- A pipette's mechanical counter shows units and tens of microlitres on two identical wheels, one above the other: 60,000 a year.
- Each turns freely on a hub that tapers from 10.6 to 10.3 mm. The levels are 7.5 mm apart, with 0.25 mm of end float in the whole stack.
- Datum: the wheel's underside. Nylon pinions, 8 teeth, module 0.7, share an axle 9.8 mm behind the axis.
- The lower pinion reaches up to 0.9 mm and moves the wheel a tenth of a turn by two teeth.
- The upper pinion has four alternate teeth from 5.2 mm and all eight from 6.55 mm. Once a turn the wheel moves it two teeth; otherwise it locks it.
- With 0 in front, the carry is just over: its centre is 18° past the pinion.
- Ten printed figures, 3 mm high, show through a window 4.8 mm wide.
- Posts stand 8.4 mm from the axis. No lubrication.

Two teeth per tenth of a turn make 20 teeth. At module 0.7 the pitch radii are 7 and 2.8 mm, which gives the 9.8 mm to the axle. I mould the wheel in acetal, since it runs dry on nylon. One shape serves both levels; the upper wheel simply doesn't use its carry teeth.

From below, the 7.5 mm are shared out like this:

- **0 to 1.3 mm:** the 20 teeth. The lower pinion overlaps them by 0.9 mm.
- **1.3 to 4.8 mm:** a smooth drum, 15.4 mm across. It has 3.5 mm of height for 3 mm figures, and 4.8 mm of circumference for each.
- **4.8 to 6.15 mm:** a locking disc, 14.9 mm across, with an 18° gap. It runs between the upper pinion's alternate teeth.
- **Up to 7.4 mm:** two carry teeth beside the gap, which move that pinion a quarter turn.

The drum ends 0.4 mm below the upper pinion's teeth, more than the 0.25 mm of float, so they can't rub. The bore is 10.8 mm.

The part in build123d (millimetres):

```python
"""Number wheel."""

import math
from build123d import *

MODULE = 0.7
WHEEL_TEETH = 20
WHEEL_TIP = 7.45
DRUM_R = 7.7
DRUM_Z = 1.3
DISC_LEVEL = 4.8
CARRY_LEVEL = 6.15
WHEEL_H = 7.5
WHEEL_BORE = 10.8
DRUM_FLAT = 0.15
BASE = (Align.CENTER, Align.CENTER, Align.MIN)


def half_section(*points):
    """The face through (radius, z) points, to be revolved."""
    return Face(Wire.make_polygon([(r, 0, z) for r, z in points]))


def polar(r, degrees):
    return r * math.cos(math.radians(degrees)), r * math.sin(math.radians(degrees))


def tooth(teeth, tip, thick, flat):
    """One tooth along +x, in counter form: radial flanks and a rounded head."""
    pitch = MODULE * teeth / 2
    half, land, root = math.degrees(thick / 2 / pitch), math.degrees(flat / 2 / tip), pitch - 1.3 * MODULE
    with BuildSketch() as outline:
        with BuildLine():
            flank = Line(polar(root - 0.2, half), polar(pitch, half))
            head = TangentArc(flank @ 1, polar(tip, land), tangent=flank % 1)
            mirror(about=Plane.XZ)
            Line(head @ 1, polar(tip, -land))
            Line(flank @ 0, polar(root - 0.2, -half))
        make_face()
    return outline.sketch.face()


def wheel_tooth():
    return tooth(WHEEL_TEETH, WHEEL_TIP, 0.92, 0.5)


def wheel_body(drum_z):
    """From below: drum for the digits, locking disc with its notch, two carry teeth about +x."""
    step, ring = 360 / WHEEL_TEETH, MODULE * (WHEEL_TEETH / 2 - 1.2)
    with BuildPart() as wheel:
        revolve(half_section((0, 0), (ring, 0), (ring, DRUM_Z), (ring + 0.04, DISC_LEVEL), (ring, WHEEL_H), (0, WHEEL_H)), Axis.Z)
        with Locations((0, 0, drum_z)):
            Cylinder(DRUM_R, DISC_LEVEL - drum_z, align=BASE)
        with BuildSketch(Plane.XY.offset(DISC_LEVEL)):
            Circle(WHEEL_TIP)
            Polygon((0, 0), polar(9, -step / 2), polar(9, step / 2), align=None, mode=Mode.SUBTRACT)
        extrude(amount=CARRY_LEVEL - DISC_LEVEL, taper=0.8)
        with BuildSketch(Plane.XY.offset(DISC_LEVEL)):
            with PolarLocations(0, 2, -step / 2, 2 * step):
                add(wheel_tooth())
        extrude(amount=WHEEL_H - DISC_LEVEL - 0.1)
        split(bisect_by=Plane.YZ.offset(DRUM_R - DRUM_FLAT), keep=Keep.BOTTOM)  # for the gate's stub, between two digits
    return wheel.part


with BuildPart() as wheel:
    add(wheel_body(DRUM_Z))
    with BuildSketch():
        with PolarLocations(0, WHEEL_TEETH, 180 / WHEEL_TEETH):
            add(wheel_tooth())
    extrude(amount=DRUM_Z)
    Cylinder(WHEEL_BORE / 2, WHEEL_H, align=BASE, mode=Mode.SUBTRACT)

result = wheel.part
```
